Eight cables and hoses, 6 to 14 mm thick, rise through the hollow steel shaft of a robot's base joint and twist by 170° either way as it turns. This piece keeps them from rubbing on metal edges. The shaft's bore is Ø94 and 246 mm long. A steel plate 20 mm thick is screwed to its lower end and an aluminium disc, 18 mm thick there, to its upper end, both with Ø90 holes; they are fitted after this piece or before it, as suits. The joint warms from 20 to 60 °C. At least 75 mm of clear bore must remain. Yearly need: 60.

The cables need a smooth, slippery wall past three metal parts, so this is one acetal tube, 288 mm long, that stands 2 mm out of the plate and the disc. Its 82 mm bore opens to 86 at both mouths, so no cable bends over a sharp edge. At 60 a year it is turned from tube, half from each end.

It needs no screws. The middle is Ø93 and the ends are Ø89, and the two shoulders, 244 mm apart, are caught between plate and disc. The lower one rests on the plate, so all the play in length lies under the disc.

Acetal grows much more than steel, by about 98 millionths more per degree. Over 40 degrees the 244 mm between the shoulders gain 0.96 mm, and the diameter gains 0.36 mm. Play of 1 mm and 0.4 mm would leave only about 0.04 mm of each for turning, while ordinary tolerances are ±0.5 mm on such lengths and ±0.3 on such diameters, on this piece and on the metal round it; the tube could then jam when warm. So it has 2 mm of play in length and 1 mm in diameter. The worst of these tolerances take 1 mm and 0.6 mm of that; 1 mm and 0.4 mm are left for the growth, and it stays loose. The wall is 5.5 mm in the middle and 3.5 mm at the ends.

CAD program (CadQuery, mm):

```python
"""J1 liner."""

import cadquery as cq

STOP_ARM = (70, 201, 9, 20)
LINER_BORE, LINER_END = 82, 90  # keeps the cables off the J1 hub
LEAD_IN = 0.5

FLANGE = (122, 140, 164, 292)  # inner face, outer face, spigot, outside
HUB = (94, 146, 120)  # bore, shoulder, far end
SPIGOT_H = 4
J1_HUB_END = 126


def make_j1_liner():
    """Its shoulders lie between the steel plate below and the aluminium disc above. z = 0 is 120 above the shaft's lower end."""
    bore, end, r, c = LINER_BORE / 2, (LINER_END - 1) / 2, HUB[0] / 2 - 0.5, LEAD_IN
    low, high = -HUB[2], J1_HUB_END - 2  # it rests on the plate; the play is for warm growth and ordinary tolerances
    foot, top = -HUB[2] - STOP_ARM[3] - 2, FLANGE[1] + SPIGOT_H + 2
    return turned([
        (bore + 2, foot), (end - c, foot), (end, foot + c), (end, low),
        (r - c, low), (r, low + c), (r, high - c), (r - c, high),
        (end, high), (end, top - c), (end - c, top),
        (bore + 2, top), (bore, top - 4), (bore, foot + 4)])


def turned(profile):
    """Revolves (radius, z) points about z."""
    return cq.Workplane("XZ").polyline(profile).close().revolve(360, (0, 0, 0), (0, 1, 0))


result = make_j1_liner()
```
